Above a freezer's door, 1,654 mm from the floor, a front cover carries the controls, 2,000 a year; it spans 709 mm between two end plates and rises 357 mm from roof level. The control panel's middle is 146 mm right of the cabinet's and 79.5 mm up, and from there it has a 75.4 x 49.4 mm display pane 5 mm right and 3 mm down, three buttons 62 mm right at 16 mm pitch under a film that must flex over 13 mm, a 19 mm key switch with upright flats 16 mm apart 116 mm left and 8 mm down, a circuit board on four 4.2 mm clinch standoffs at 130 x 48 mm about a point 15 mm right, and a frame's four 2.9 mm screws at 220 x 77 mm. At roof level a door switch's 10 x 22 mm terminal block comes up 13 mm forward and 30 mm right, with screws 32 mm to each side, a buzzer must be heard, and a hinge bracket juts 50 mm forward, from 240 to 343 mm right.

One sheet of 1 mm DC01 steel, folded to a channel 92 mm deep, gives front, top and underside without a seam. Its lower edge is at head height, so both long edges are bent to an outer radius of 28 mm. The panel sits on the flat between them.

Everything on the front is laser cut before bending, so pane, buttons, board and frame line up. The display opening is 76 x 50 mm. The button holes are 13 mm, with 3 mm of steel between them. The key switch's hole is 19.4 mm with flats 16.4 mm apart, which stop the switch from turning with the key.

In the underside, a cut-out 110 mm wide reaches 54 mm forward and clears the hinge bracket by 3 to 4 mm. A 12 x 24 mm opening lets the door switch's terminals through, and twelve 5 mm holes let the buzzer out. The ends are left open for the end plates; paint follows once these are welded on.

CAD program (build123d, mm):

```python
"""Header.

The origin is on the cabinet's front face and middle line, at half the cover's
height: 178.5 mm above roof level. +X is forward, +Y right and +Z up.
"""

from build123d import *

SHEET = 1
PILOT, CLEAR = 3.2, 5  # for 4.2 tapping screws
STANDOFF_HOLE = 4.2
WIDTH, HEIGHT, FLOOR_Z = 711, 2012, 80
ROOM_W = 610
ROOM_H = 1473
WALL = (WIDTH - ROOM_W) / 2
BODY_H = ROOM_H + 2 * WALL
FRONTWARD = Plane.YZ.location


def grid(us, vs):
    return [(u, v) for u in us for v in vs]


def span(size, middle=0):
    return middle - size / 2, middle + size / 2


GAP = 12
DOOR_T = 42
LOCK_D = 19
LOCK_FLATS = 16
PIVOT = (GAP + DOOR_T / 2, 326)
TOP_H = HEIGHT - FLOOR_Z - BODY_H
PANEL_H = TOP_H - SHEET
HEADER_D, HEADER_R = 92, 28
SOUND_HOLES = grid((30, 40, 50), (200, 210, 220, 230))  # under the buzzer
DOOR_SWITCH_AT, DOOR_SWITCH_SCREWS = (13, 30), grid([0], span(64))
CONTROLS_AT = (146, -99)
BEZEL_H = 92
BEZEL_RIM = 15
BEZEL_SCREWS = grid(span(220), span(BEZEL_H - BEZEL_RIM))
FILM_SPAN = 13
KEY_AT = (-116, -8)
WINDOW, WINDOW_AT = (76, 50), (5, -3)
BUTTONS = grid([62], (16, 0, -16))
CONTROL_BOARD_X = 15
CONTROL_HOLES = grid(span(130), span(48))


def rod(d, ends, points=((0, 0),), plane=Plane.XY, mode=Mode.ADD, flats=None):
    with BuildSketch(plane.offset(ends[0])) as section, Locations(*points):
        Circle(d / 2)
        if flats:
            Rectangle(flats, d, mode=Mode.INTERSECT)
    extrude(section.sketch, ends[1] - ends[0], mode=mode)


def drill(d, ends, points=((0, 0),), plane=Plane.XY, flats=None):
    rod(d, ends, points, plane, Mode.SUBTRACT, flats)


def pad(size, radius, ends, centre=(0, 0), plane=Plane.XY, mode=Mode.ADD, taper=0):
    with BuildSketch(plane.offset(ends[0])) as section, Locations(centre):
        RectangleRounded(*size, radius)
    extrude(section.sketch, ends[1] - ends[0], taper=taper, mode=mode)


def window(size, radius, ends, centre=(0, 0), plane=Plane.XY, taper=0):
    pad(size, radius, ends, centre, plane, Mode.SUBTRACT, taper)


def fold(plane, corners, ends, t=SHEET, radius=None):
    """Folded sheet that lies to the left of the line through the corners."""
    near = [Vector(c) for c in corners]
    left = [Vector(0, 0, 1).cross(b - a).normalized() for a, b in zip(near, near[1:])]
    far = [p + (m + n) * t / (1 + m.dot(n)) for p, m, n in zip(near, left[:1] + left, left + left[-1:])]
    with BuildSketch(plane.offset(ends[0])) as section:
        Polygon(near + far[::-1], align=None)
        for m, n, p, q in zip(left, left[1:], near[1:], far[1:]):
            for corner, extra in zip((q, p) if m.cross(n).Z > 0 else (p, q), (0, t)):
                fillet(section.vertices().sort_by_distance(corner)[0], (radius or t) + extra)
    extrude(section.sketch, ends[1] - ends[0], dir=plane.z_dir)


with BuildPart() as header:
    z, face, through = PANEL_H / 2, Plane(FRONTWARD * Pos(*CONTROLS_AT, HEADER_D)), (-SHEET, 0)
    fold(Plane.XZ, [(0, -z), (HEADER_D, -z), (HEADER_D, z), (0, z)], span(WIDTH - 2 * SHEET),
         radius=HEADER_R - SHEET)
    window(WINDOW, 3, through, WINDOW_AT, face)
    drill(FILM_SPAN, through, BUTTONS, face)
    drill(LOCK_D + 0.4, through, [KEY_AT], face, LOCK_FLATS + 0.4)
    drill(STANDOFF_HOLE, through, [(CONTROL_BOARD_X + u, v) for u, v in CONTROL_HOLES], face)
    drill(3.4, through, BEZEL_SCREWS, face)
    under = Plane(Pos(*DOOR_SWITCH_AT, -z))
    window((12, 24), 2, (0, SHEET), plane=under)
    drill(PILOT, (0, SHEET), DOOR_SWITCH_SCREWS, under)
    drill(CLEAR, (-z, SHEET - z), SOUND_HOLES)
    window((108, 110), 3, (-z, SHEET - z), (0, PIVOT[1] - 35))  # clears the top bracket

result = header.part
```
